The rotor of a four-pole standby alternator needs a magnetising coil on each of its two north poles. Sizes are in mm; heights are from the rotor's axis, lengths from the core's middle.

- Give 9,800 ampere-turns at 94 A.
- The pole is 170 wide and 530 long, with square corners. Paper 1 thick separates it from the coil.
- The pole shoe's underside is at height 190, also papered. Past the pole's ends, two steel bars continue that support out to 315 each way.
- Wedges bear on the coil's long sides through 1 of paper. Their faces are 128 from the pole's middle plane.
- The yoke beside the pole reaches height 115. An equal coil sits on the next pole, turned 90 degrees, and must not be touched.
- Speed is 1,500 rpm, in cooling air that enters at 5 to 40 °C.
- The south poles' coils are wound anticlockwise, and short links join all four in series.
- 120 are needed a year.

The ampere-turns settle the winding: 9,800 / 94 = 104 turns. I wind them clockwise from copper strip of 5 x 3.15, which carries 94 / 15.75 = 6.0 A/mm². The strip fills 104 x 15.75 = 1,640 mm² of a section 41 wide and 50 high, and the rest is left for insulation.

The opening is 548 x 172. Across, it fits the papered pole. Lengthwise it is 18 longer than the pole, so the inside bend of radius 9 starts only where the pole ends, and the strip never has to cross a square corner.

Outside, the coil measures 630 x 254. Its sides meet the papered wedges, and its end turns finish level with the bars' ends, so the bars support their full width at speed.

The coil lies between heights 139 and 189, right under the shoe's paper. Its lower outside corner then stays 17 from the next coil. With its foot at 127, the two would touch.

The model, in build123d:

```python
"""Field coil. Wound clockwise on the north poles and anticlockwise on the south poles, so that short links join them in series."""

from build123d import *

CORE_L = 520
POLE_W = 170
COIL_FOOT = 139
SHOE_FOOT = 190
DAMPER_T = 5
COIL_BUILD = 42
COIL_EYE = CORE_L + 2 * DAMPER_T + 16
COIL_BEND = 8
LINER_T = 1
ADD, CUT = Mode.ADD, Mode.SUBTRACT
X, Y, Z = Vector(1, 0, 0), Vector(0, 1, 0), Vector(0, 0, 1)
WAY = {"X": X, "Y": Y, "Z": Z}
CENTRE = ((0, 0),)


def plane_at(axis, at):
    return {"X": Plane.YZ.offset(at), "Y": Plane.XZ.offset(-at), "Z": Plane.XY.offset(at)}[axis]


def pads(axis, a, b, w, h, centres=CENTRE, r=0, mode=ADD):
    with BuildSketch(plane_at(axis, min(a, b))) as sketch:
        with Locations(*centres):
            RectangleRounded(w, h, r) if r else Rectangle(w, h)
    extrude(sketch.sketch, abs(b - a), dir=WAY[axis], mode=mode)


def windows(axis, a, b, w, h, centres=CENTRE, r=0):
    pads(axis, a, b, w, h, centres, r, CUT)


def round_pole(z0, z1, inner, outer):
    """A band round a pole, between two distances from its long sides. At the pole's ends both are 8 more."""
    pads("Z", z0, z1, COIL_EYE + 2 * outer, POLE_W + 2 * outer, r=COIL_BEND + outer)
    windows("Z", z0, z1, COIL_EYE + 2 * inner, POLE_W + 2 * inner, r=COIL_BEND + inner)


with BuildPart() as part:
    round_pole(COIL_FOOT, SHOE_FOOT - LINER_T, LINER_T, COIL_BUILD)

result = part.part
```
